Where a palletizer's 160 mm square column stands on its 500 x 500 x 20 mm base plate, the joint needs stiffening fore and aft, because the lifting mast hangs behind the column and tilts it with up to 1.3 kN m. From the column's centre, floor anchors sit 220 mm out in both directions, and the plate ends at 250 mm; the stiffener stands on the plate's top, on the centreline of the column's front or rear face. One goes at each of these faces, on two columns, which makes 80 a year for a dusty indoor site.

Between the column's face and the anchors the base plate overhangs by 140 mm, and there it would flex. An upright plate welded to both column and base makes that overhang deep.

It is cut from 12 mm mild steel, 150 mm along the base and 220 mm up the column. The foot ends 20 mm before the plate's edge, which leaves room for a weld round its nose. A slanting edge joins two 15 mm lands, so neither weld ends on a thin point.

The moment pulls the two anchors on one side with 1.3 kN m / 0.44 m = 3.0 kN. If the gusset took it all, its root would see 3.0 kN x 140 mm = 0.42 kN m over 97 cm³, or 4 MPa. Stiffness sets the size. It stands midway between the anchors, so a drill reaches both.

The model, in build123d:

```python
"""Column gusset, drawn lying flat. Its origin is the corner where the column's face meets the base plate's top; x runs out along the plate, y up the column."""

from build123d import *

UP, DOWN, LEFT, RIGHT, FRONT, BACK = (Vector(v) for v in ((0, 0, 1), (0, 0, -1), (-1, 0, 0), (1, 0, 0), (0, -1, 0), (0, 1, 0)))
CAP_T = 12
outline = [(0, 0), (150, 0), (150, 15), (15, 220), (0, 220)]
t = CAP_T
holes = None
corner = 0

with BuildPart() as blank:
    with BuildSketch() as flat:
        Polygon(*outline, align=None)
        if corner:
            fillet(flat.vertices(), corner)
        for d, points in (holes or {}).items():
            with Locations(*points):
                Circle(d / 2, mode=Mode.SUBTRACT)
    extrude(amount=t, dir=UP)

result = blank.part
```
